- An overhead track beam spans 4.1 m. A stiffening section under it consists of an upright web between two of these pieces, one above and one below.
- Beam: box tube 150 mm wide, 200 mm high, wall 8 mm, corner radius 14 mm. The upper piece lies centred along its underside.
- Web: 8 mm thick, 145 mm high, 3,695 mm long, on the centre line.
- Ribs between the two pieces reach 61.5 mm to each side of the centre line.
- Load: 4.3 kN at mid-span. Under it the complete beam may sag 0.3 mm.
- Indoors, with coolant mist.
- 160 a year.

Stiffness decides here. The bending moment is 4.3×4.1/4 = 4.4 kN m, which puts only about 7 MPa into the lowest fibre, so plain S235 is enough.

The piece is a flat bar, 125×10 mm, sawn to the web's 3,695 mm. It needs no holes, and is painted after welding.

At 125 mm the ribs end 1 mm inside its edges. The tube's flat underside is 122 mm wide, so the upper bar bears across all of it, and the weld lies where the tube's corners begin to curve away.

Thickness sets the sag. With 10 mm the whole beam has I ≈ 120 million mm⁴ and sags about 0.25 mm. With 6 mm it would sag 0.31 mm, over the limit.

The part in CadQuery (millimetres):

```python
"""Beam flange."""

import cadquery as cq

H_W = 125
H_T = 10
H_L = 3695


def make_flat_bar(width, thick, length):
    return cq.Workplane("XY").box(width, length, thick, centered=(True, True, False))


result = make_flat_bar(H_W, H_T, H_L)
```
